- First gear of a toy truck's drive, on the shaft of a small brushed motor.
- Shaft: 2.3 mm, plain and round, ending 12 mm from the motor's face.
- It drives a moulded acetal gear: module 0.6, 42 teeth, 20 degrees, profile shift -0.3. The axes are 16.2 mm apart, and the ratio is 3.5.
- That gear is 5 mm wide, 5.5 to 10.5 mm from the motor's face, and floats 0.45 mm either way.
- At assembly the pinion, already on the shaft, passes through a 10.1 mm hole.
- 18,000 rpm; 0.01 N m lasting, 0.05 N m at stall. The shaft gets warm.
- 100,000 a year.

A ratio of 3.5 against 42 teeth means 12 teeth. So few would be undercut at 20 degrees; a shift of (17 - 12) / 17 = 0.3 just avoids that, and it matches the -0.3 of the large gear, so the centre distance stays standard. The tips are then 8.8 mm across and pass the 10.1 mm hole.

Each tooth here works 3.5 times as often as one of the acetal gear, on a warm shaft with no flat. Brass holds a press fit there, where a plastic bore would creep. The blank is turned from free-cutting bar, bored to 2.28 mm for the 2.3 mm shaft, and hobbed. Between bore and tooth roots 1.9 mm of metal remains.

At 7 mm it is 1 mm longer than its mate at each end, so the float never uncovers a tooth.

The part in FreeCAD (millimetres):

```python
"""Motor pinion. z runs along the shaft, away from the motor; z = 0 lies 4.5 mm from the motor's face."""

import math
import FreeCAD as App
import Part
from FreeCAD import Vector

BACKLASH = 0.14
MOTOR_PINION = (0.6, 12, 42, 0.3, 7)
PINION_BORE = 2.28


def flank(module, pitch_r, shift):
    """Radius and angle from the middle of a gap for the root and three points of a 20 degree involute."""
    pressure = math.radians(20)
    base, root, tip = pitch_r * math.cos(pressure), pitch_r - module * (1.25 - shift), pitch_r + module * (1 + shift)

    def involute(r):
        a = math.acos(min(base / r, 1))
        return math.tan(a) - a

    half_gap = (math.pi * module / 2 - 2 * shift * module * math.tan(pressure) + BACKLASH / 2) / (2 * pitch_r) - involute(pitch_r)
    low = max(base, root + 0.25 * module)
    return [(r, half_gap + involute(r)) for r in (root, low, (low + tip) / 2, tip)]


def spur_face(gear):
    """The outline of a spur gear, with a gap on +x."""
    module, teeth, _, shift, _ = gear
    side, edges = flank(module, module * teeth / 2, shift), []
    for k in range(teeth):
        def at(r, a):
            angle = a + 2 * math.pi * k / teeth
            return Vector(r * math.cos(angle), r * math.sin(angle), 0)

        up, down = [at(r, a) for r, a in side], [at(r, 2 * math.pi / teeth - a) for r, a in side]
        edges += [Part.makeLine(at(side[0][0], -side[0][1]), up[0]),
                  Part.makeLine(up[0], up[1]),
                  Part.Arc(up[1], up[2], up[3]).toShape(),
                  Part.makeLine(up[3], down[3]),
                  Part.Arc(down[3], down[2], down[1]).toShape(),
                  Part.makeLine(down[1], down[0])]
    return Part.Face(Part.Wire(edges))


pinion = spur_face(MOTOR_PINION).extrude(Vector(0, 0, MOTOR_PINION[4]))
pinion = pinion.cut(Part.makeCylinder(PINION_BORE / 2, 20, Vector(0, 0, -10)))

result = pinion
Part.show(result)
```
